- End piece for the undriven end of a sweeping roller. It closes the tube and carries the pin on which the roller turns.
- Datum: the tube's end face, on the roller axis, outward positive.
- Tube: ABS, 20 outside, 16.4 inside.
- Pin: steel, 3 across and 12 long, knurled at one end. It must run through a bush that lies from 3.0 to 7.0.
- A felt hair seal stands still at 2.0.
- Two bristle strips end flush with the tube. Their feet reach radius 12.8 and must not creep out endways.
- Radial load up to 7 N at 1,200 rpm; no torque passes here.
- Hair and fine dust.
- 60,000 a year.

The tube is ABS, so the plug is too: the two can then be welded by ultrasound. At this size it is a simple two-plate moulding.

A flange 1.8 thick covers the tube's end and, once welded, leaves at least 0.14 to the felt. It is 26.6 across, so its edge stands 0.5 beyond the strips' feet and keeps them in their channels.

Behind the flange, a spigot 3 long slides into the tube and centres the plug. It is 16.3 across at its root, which leaves 0.05 a side, and 16.2 where the lead-in starts. The next 3.2 taper by 8 degrees to lead it in. A ring-shaped hollow between spigot and hub avoids a thick lump that would sink and pull the pin's hole off centre.

A flat flange would have nothing to start the melt, so a ridge runs round its inner face at radius 9.1, the middle of the tube's wall. It is 0.5 wide and 0.4 high. The spigot has to be loose, so that the flange can sink as the ridge melts: a grip of 0.04 a side would hinder that, and is far short of the 0.2 or so that a shear weld needs. The ridge's section of 0.1 mm2, spread over the 1.8 of the wall, lifts the flange by 0.06 at most, which takes the gap to the felt from 0.2 to 0.14.

The pin is pressed 6.5 deep into a 2.96 hole. Its free end reaches 7.3, just past the bush. With 7 N at the bush's middle, 3.2 from the flange, the hub sees only 22 N mm.

The model, in CadQuery:

```python
"""Idle plug."""

import cadquery as cq

PLAY = 0.2  # between moulded faces that slide
GRIP = 0.04
ROLLER_L = 160
TUBE_D = 20
IDLE_PIN = 3


def turned(section):
    """The section (radius, height), turned about Z."""
    return cq.Workplane("XZ").polyline(section).close().revolve(360, (0, 0), (0, 1))


def pilot(d, mouth, floor):
    """Hole with a lead-in at its mouth."""
    return turned([(0, mouth), (d / 2 + 0.3, mouth), (d / 2, mouth - 0.3), (d / 2, floor), (0, floor)])


ROLLER_END = ROLLER_L / 2 - PLAY
TUBE_HALF, TUBE_WALL, SLEEVE_R = ROLLER_END - 1.8, 1.8, TUBE_D / 2 + 1.2
FOOT_R = SLEEVE_R + 1.6
PLUG_PLAY = 0.05  # each side of the spigot's root, so that the flange can sink as its ridge melts
RIDGE_R, RIDGE_W, RIDGE_H = (TUBE_D - TUBE_WALL) / 2, 0.5, 0.4  # the weld's energy director, on the middle of the tube's wall


def roller_plug():
    """What both ends of the roller share; the outer face lies on z = 0."""
    bore = TUBE_D - 2 * TUBE_WALL
    flange = cq.Workplane("XY").circle(FOOT_R + 0.5).extrude(TUBE_HALF - ROLLER_END)
    root = bore / 2 - PLUG_PLAY
    spigot = turned([(0, -1.8), (root, -1.8), (root - 0.05, -4.8), (root - 0.5, -8), (0, -8)])  # spigot and lead-in
    ridge = turned([(RIDGE_R - RIDGE_W / 2, -1.8), (RIDGE_R + RIDGE_W / 2, -1.8), (RIDGE_R, -1.8 - RIDGE_H)])  # this ridge melts into the tube's end
    groove = turned([(4.3, -1.8), (bore / 2 - 1.9, -1.8), (bore / 2 - 1.6, -8), (4.1, -8)])
    return flange.union(spigot).union(ridge).cut(groove)


plug = roller_plug().cut(pilot(IDLE_PIN - GRIP, 0, -6.5))

result = plug
```
